Behind the shoulder of a robot arm, a sloping opening gives access to cables. It needs a lid that sheds water and looks like part of the white painted casting around it.

- Seat: flat, leaning 27 degrees from the vertical. Datum: its lower edge on the centre line, y up the slope, x across. An almost level ledge runs out from that edge.
- Opening: y = 10 to 108 mm, up to 68 mm wide.
- The seat is flat up to y = 127 mm; above that the casting falls away. The neck around it narrows from 94 mm at the foot to about 72 mm at the top.
- Four M4 × 12 screws at (±29, 9) and (±27, 115). Their threads start at the seat and need 6 mm.
- A rubber gasket, 1.2 mm when squeezed, lies between.
- The arm swings past 25 mm above the seat.
- Hosed daily, IP67. 1,500 a year.

A domed lid with bosses, 1,500 times a year, suits gravity die casting in A356. The inside draws out freely, so no core is needed. Only the gasket face and screw holes are machined.

The crown rises 21 mm, which with the gasket stays under the swinging arm. It leans with the seat, so water runs off. The lid follows the neck, about 91 mm wide low down and 71 mm at the top. Its lower end is cut level, 0.8 mm above the ledge, so the two never touch before the gasket is squeezed.

Walls are 3.5 mm at the crown and about 5 mm at the sides. The upper rim is much wider: the hollow stops at y = 120 mm, so 7 mm of rim press on the gasket before the flat seat ends at 127. A normal wall there would press on nothing.

Bosses of 13 mm carry the screws. Their heads are sunk and leave 4.8 mm of metal; with the gasket that makes 6 mm and leaves 6 for the thread.

The model, in FreeCAD:

```python
"""Turret cover. x and y are those of the brief; z = 0 is the gasket face, 1.2 mm out from the seat, and z points outward."""

import FreeCAD as App
import Part
from FreeCAD import Vector
import math

STOCK = 1.5
GASKET = 1.2
DRAFT = math.tan(math.radians(2))
CLEARANCE = 4.5
COUNTERBORE = 8


def tangents(chain):
    """The angle of the outward normal of the tangent from each circle to the next."""
    return [math.atan2(v - y, u - x) - math.acos((r - s) / math.hypot(u - x, v - y)) for (x, y, r), (u, v, s) in zip(chain, chain[1:] + chain[:1])]


def outline(z, chain, inset=0.0):
    """The closed wire of a chain at height z, moved inward by inset."""
    ways, arcs = tangents(chain), []
    for (x, y, r), come, go in zip(chain, ways[-1:] + ways, ways):
        middle, radius = come + (go - come) % math.tau / 2, r - inset
        arcs.append([Vector(x + radius * math.cos(a), y + radius * math.sin(a), z) for a in (come, middle, go)])
    edges = []
    for arc, after in zip(arcs, arcs[1:] + arcs[:1]):
        edges.append(Part.Arc(*arc).toShape())
        edges.append(Part.LineSegment(arc[2], after[0]).toShape())
    return Part.Wire(edges)


def split(shape, at, normal):
    """The part of a shape on the side of a plane to which its normal points."""
    half = Part.makeBox(600, 600, 300, Vector(-300, -300, 0))
    place = App.Placement(at, App.Rotation(Vector(0, 0, 1), normal))
    return shape.common(half.transformed(place.toMatrix()))


def pairs(*points):
    return [(s * x, y) for x, y in points for s in (1, -1)]


COVER_WALL = 3.5
TURRET_TILT = math.radians(27)
TURRET_CROWN = [(-STOCK, -23, 134, 46, 36, 20), (5, -12, 130.5, 44.3, 34.3, 20), (10, -2, 121.5, 42, 32, 20), (15, 9, 104, 36, 28, 20), (19, 22, 84, 25, 21, 16), (21, 38, 62, 10, 9, 7)]  # height, from, to, half widths, corner
TURRET_HOLLOW_END = 120  # the cover's upper rim starts here, and squeezes the gasket on the flat of the seat, before the casting falls away
TURRET_COVER_SCREWS = pairs((29, 9), (27, 115))
SCREW_GRIP = 6


def turret_lid(start, end, low, high, r):
    return [(0, start + low, low), (high - r, end - r, r), (r - high, end - r, r)]


def turret_cover_skin():
    skin = Part.makeLoft([outline(height, turret_lid(*row)) for height, *row in TURRET_CROWN], True, False, False, 8)
    # The level plane on which the cover ends, in the cover's own frame.
    up = Vector(0, math.cos(TURRET_TILT), math.sin(TURRET_TILT))
    return split(skin, Vector(0, 0, -GASKET) + up * 0.8, up)


def turret_cover_core():
    insets = (4.5, 4, 3.5, 2.5, 1, 0)
    core = Part.makeLoft([outline(height - COVER_WALL, turret_lid(*row), inset) for (height, *row), inset in zip(TURRET_CROWN, insets)], True, False, False, 8)
    core = split(core, Vector(0, 4.5, 0), Vector(0, 1, -DRAFT))
    core = split(core, Vector(0, TURRET_HOLLOW_END, 0), Vector(0, -1, -DRAFT))
    bosses = []
    for x, y in TURRET_COVER_SCREWS:
        boss = Part.makeCone(13 / 2, 13 / 2 + DRAFT * 33, 33, Vector(x, y, -8))
        # the seam faces the nearer end of the cover, outside the hollow
        boss.rotate(Vector(x, y, 0), Vector(0, 0, 1), 90 if y > 60 else -90)
        bosses.append(boss)
    return core.cut(bosses).removeSplitter()


piece = turret_cover_skin().cut(turret_cover_core()).removeSplitter()

# gasket land
piece = piece.cut(Part.makeBox(100, 145, 2 * STOCK, Vector(-50, -5, -2 * STOCK)))

# screws
top = 18
seat = SCREW_GRIP - GASKET
for x, y in TURRET_COVER_SCREWS:
    hole = Part.makeCylinder(CLEARANCE / 2, top + 1, Vector(x, y, -1))
    counterbore = Part.makeCylinder(COUNTERBORE / 2, top + 0.01 - seat, Vector(x, y, seat))
    piece = piece.cut(hole.fuse(counterbore))

result = piece
Part.show(result)
```
